Background: a toothed belt pulls a plastic slider along a rail, and this part fixes the belt to the slider. 400 are needed each year.

Requirements, measured across the belt from its centreline:
- The belt is 6 mm wide and lies in a 6.5 mm groove in the slider's flat top, teeth up. It stands 0.3 mm proud.
- The flat top reaches 7.7 mm to one side and 13.3 mm to the other, and is 48 mm long. A fixed wall hangs just past the 13.3 mm edge, so nothing may overhang there.
- The returning belt runs 11 mm above the flat top.
- M3 pan-head screws, with heads 5.6 mm wide and 2.4 mm high, may be driven into the slider.
- Working pull is 3 N. The motor can pull 18 N if the slider meets its stop.
- The belt must be released and reset by hand from above.

The belt stands 0.3 mm above the slider, so a flat plate can nip it without formed teeth. A laser-cut blank of 2 mm aluminium 5052 is enough, tumbled to take off the burrs that could cut the belt.

Beyond the groove the short side has only 4.45 mm of land, too little for a 5.6 mm screw head. Both screws therefore sit on the wide side, 8.3 mm from the belt's centre and 14 mm apart along it. The plate works as a lever on its edge by the wall. That edge is 5 mm from the screws and 13.3 mm from the belt, so the belt gets 5/13.3, or 38%, of the screws' force. Grip at 18 N is to be tested.

The plate is 21 mm wide, flush with both edges of the flat top, and 24 mm long. With screw heads it rises 4.4 mm, well below the returning belt.

CAD program (build123d, mm):

```python
"""Belt clamp. x counts from the rail's axis: the belt's centreline is at x = -32.3, and the wall is on the +x side. The underside is at z = 0."""

from build123d import *

BRACKET = 2
M3_CLEAR = 3.4
SLIDER_X0 = -40
SLIDER_GAP = (-19, -6.5)
CLAMP_SCREWS = [(-24, -7), (-24, 7)]


def holes(d, depth, places):
    with Locations(*places):
        Hole(d / 2, depth)


def span(x0, x1, y0, y1, radius=0, mode=Mode.ADD):
    """A rectangle by its edges."""
    with Locations(((x0 + x1) / 2, (y0 + y1) / 2)):
        if radius:
            RectangleRounded(x1 - x0, y1 - y0, radius, mode=mode)
        else:
            Rectangle(x1 - x0, y1 - y0, mode=mode)


with BuildPart() as clamp:
    with BuildSketch():
        span(SLIDER_X0, SLIDER_GAP[0], -12, 12, 2)
    extrude(amount=BRACKET)
    holes(M3_CLEAR, BRACKET, CLAMP_SCREWS)

result = clamp.part
```
